Front cover of a cable bay, taken off by one person. Origin: middle of the bay, front plane, floor; x right, y back, z up.

- Bays are 325 mm wide, with another cover alongside. The panel above starts at z 830.
- Sill below: top at z 78, its lip's front edge at y 22, its upright face at y 38. Two hooks, fixed behind the cover at x ±100, hang in the sill.
- Top: M6 screws into a frame at y 20, x ±137.5, z 809.
- An interlock hook is fixed behind the cover at x −47.5, z 760 to 801.
- Once unscrewed, the cover tilts about 19° forward and must come to rest by itself.
- Warm air leaves near the top through at least 2,500 mm².
- No opening may admit a 12.5 mm finger.
- 600 a year.

One sheet of 2 mm DC01, laser cut, folded and powder coated, makes a shallow tray 322 mm wide, from z 58 to 824. That leaves 3 mm to the next cover and 6 mm to the panel above.

Side and top flanges are 20 mm deep and end at the frame. The bottom flange is 32 mm deep. It blocks fingers from below, and when the cover tilts its edge meets the sill and stops it at 19°. With a 20 mm flange the cover would tip further before it came to rest.

Forty square holes of 8.5 mm, eight by five, give 2,890 mm² of vent. They lie around z 724.5, below the interlock hook, so the inner face stays plain where hooks are welded on. Two 6.6 mm holes take the screws.

CAD program (CadQuery, mm):

```python
"""Left cable cover."""

import math

import cadquery as cq


def grid(us, vs):
    return [(u, v) for u in us for v in vs]


def both(half, middle=0):
    return (middle - half, middle + half)


CLEAR = {3: 3.4, 4: 4.5, 5: 5.5, 6: 6.6, 8: 9, 10: 11, 12: 13.5}
SHEET = 2
PAN_Y = 40
PANEL_W, PANEL_D = 322, 20
COVER_ZS = (58, 824)
COVER_SCREWS = grid(both(137.5), [809])
COVER_FOOT = PAN_Y - 4 * SHEET  # the bottom flange keeps fingers from under a cover, and meets the sill when it tilts
VENT_Z, VENT, VENT_PITCH, VENT_COUNT = 724.5, 8.5, (15.5, 14), (8, 5)


def flange(start, outward, length, width, t=SHEET):
    """A bend of inside radius t and its flange, from the web's edge at start. length is the outside length."""
    normal = cq.Vector(*outward).cross(cq.Vector(0, 1, 0))
    s = math.sqrt(0.5)
    return (
        cq.Workplane(cq.Plane(origin=start, xDir=outward, normal=normal))
        .moveTo(0, 0)
        .threePointArc((2 * t * s, 2 * t * (1 - s)), (2 * t, 2 * t))
        .lineTo(2 * t, length)
        .lineTo(t, length)
        .lineTo(t, 2 * t)
        .threePointArc((t * s, 2 * t - t * s), (0, t))
        .close()
        .extrude(width)
    )


# The flat web, inside the bends
x0, x1 = both(PANEL_W / 2 - 2 * SHEET)
z0, z1 = COVER_ZS[0] + 2 * SHEET, COVER_ZS[1] - 2 * SHEET
web = (
    cq.Workplane("XZ", origin=(0, 0, (z0 + z1) / 2))
    .rect(x1 - x0, z1 - z0)
    .extrude(-SHEET)
)

cover = (
    web
    .union(flange((x0, 0, z1), (-1, 0, 0), PANEL_D, z1 - z0))
    .union(flange((x1, 0, z0), (1, 0, 0), PANEL_D, z1 - z0))
    .union(flange((x0, 0, z0), (0, 0, -1), COVER_FOOT, x1 - x0))
    .union(flange((x1, 0, z1), (0, 0, 1), PANEL_D, x1 - x0))
)

screws = cq.Workplane("XZ").pushPoints(COVER_SCREWS).circle(CLEAR[6] / 2).extrude(-SHEET)
vents = (
    cq.Workplane("XZ", origin=(0, 0, VENT_Z))
    .rarray(*VENT_PITCH, *VENT_COUNT)
    .rect(VENT, VENT)
    .extrude(-SHEET)
)

result = cover.cut(screws).cut(vents)
```
